While a switch's blades swing shut, their clamp must stay open. This catch holds the clamp's slider up until the blades are almost seated. Positions are from its pivot, x toward the jaw and y up.

- Pivot: a 9.9 mm pin on the blades. Spacers leave 5.8 mm for the catch.
- Slider: its tooth ends at x 2 mm. Raised, the tooth's underside is at y -29.5 mm and pulls down with up to 380 N. Let go, it drops 10.5 mm past the catch.
- Trip: with the blades seated, a fixed pin's top lies at y 0, from x 75 mm outward. The catch must let go 0.5 mm before that.
- Spring: 10 mm outside, 8.4 mm inside, at x 62 mm. It pushes down with 4 to 9 N and needs locating; seated, its lower end is at y 7 mm.
- Room, seated: a spacer block lies above y 9 mm from x 36 mm, save for a 12 mm round pocket that holds the spring, and closes the way at x 84 mm. Another pin's surface is 14 mm from the pivot, on the slider's side.
- Indoors, a few operations a month. Yearly need: 900.

Holding 380 N and letting go at the right moment calls for a bell crank: a hook under the slider's tooth and a long tail over the fixed pin. It is laser-cut from 5 mm C45, which fits between the spacers and can be hardened at the hook.

The hook's 4 mm ledge lies almost straight below the pivot, so the slider's pull hardly turns the catch either way. Swinging 8 degrees moves the ledge 30 mm x sin 8° = 4.2 mm, just enough to free the tooth. The tail meets the pin about 78 mm out, so 0.5 mm there is only 0.2 mm at the hook. Ledge and nose are therefore ground from the pivot after hardening.

The hook's arm is 9 mm wide, or 8 mm at the corner relief. The pull passes 7 mm to one side of that section, which gives about 60 MPa with bending and tension together. The nose is bevelled underneath, so a rising tooth can push it aside. A 5 mm spigot on the tail keeps the spring in place.

The model, in FreeCAD:

```python
"""Catch. A bell crank, as tripped: the hook hangs beside the slider's tooth, and the tail lies on the jaw's stop pin."""

import math
import FreeCAD as App
import Part
from FreeCAD import Vector

guide_d = 10
slider_stroke = 10.5
tooth_x, tooth_z, tooth_height = 36, -58, 8
catch_x, catch_z, catch_thick, catch_hub, catch_swing, catch_bite = 34, -18, 5, 12, 8, 4  # it lets go 0.5 before the blades seat
catch_tail_x, catch_tail, catch_root, catch_relief, catch_play, catch_chin = 116, 7, 3, 1, 0.5, 4
catch_throat, catch_ledge = tooth_x - catch_x, tooth_z + slider_stroke - catch_z - catch_play
block_nose = -18
spring_x = 96
spring_d = 10
spring_z = block_nose + catch_tail
spigot_width, spigot_height, spigot_corner = 5, 5, 1.5

nose, chin, back = catch_throat - catch_bite, catch_ledge - tooth_height, catch_hub - 1
low, high, end = block_nose - catch_z, spring_z - catch_z, catch_tail_x - catch_x - catch_tail / 2
seat = spring_x - catch_x


def plate(points, arc):
    """A plate whose outline runs along the points and closes with an arc from the last point to the first."""
    line = Part.makePolygon([Vector(x, y, 0) for x, y in points])
    bend = Part.Arc(Vector(*points[-1], 0), Vector(*arc, 0), Vector(*points[0], 0)).toShape()
    return Part.Face(Part.Wire(line.Edges + [bend])).extrude(Vector(0, 0, catch_thick))


# hook, with the relief in the corner of its throat
diagonal = catch_relief * math.sqrt(0.5)
hook = plate([(catch_throat - catch_relief, catch_ledge), (nose, catch_ledge), (nose, chin + catch_chin), (nose + catch_chin, chin),
              (back, chin), (back, 0), (catch_throat, 0), (catch_throat, catch_ledge + catch_relief)],
             (catch_throat + diagonal, catch_ledge - diagonal))
hook.rotate(Vector(0, 0, 0), Vector(0, 0, 1), catch_swing)

# tail, with a round end
tail = plate([(end, high), (seat - spring_d, high), (0, catch_tail), (0, -catch_tail), (seat - spring_d, low), (end, low)],
             (end + catch_tail / 2, low + catch_tail / 2))

hub = Part.makeCylinder(catch_hub, catch_thick)
catch = hub.multiFuse([hook, tail]).removeSplitter()

# the three corners around the hub
upright = [e for e in catch.Edges if e.BoundBox.ZLength > catch_thick / 2]
upright.sort(key=lambda e: e.CenterOfMass.Length)
catch = catch.makeFillet(catch_root, upright[:3])

# spigot in the spring
spigot = Part.makeBox(spigot_width, 2 * spigot_height, catch_thick, Vector(seat - spigot_width / 2, high - spigot_height, 0))
corners = [e for e in spigot.Edges
           if e.BoundBox.ZLength > catch_thick / 2 and e.CenterOfMass.y > high]
spigot = spigot.makeFillet(spigot_corner, corners)
catch = catch.fuse(spigot).removeSplitter()

catch = catch.cut(Part.makeCylinder(guide_d / 2, catch_thick))

result = catch
Part.show(result)
```
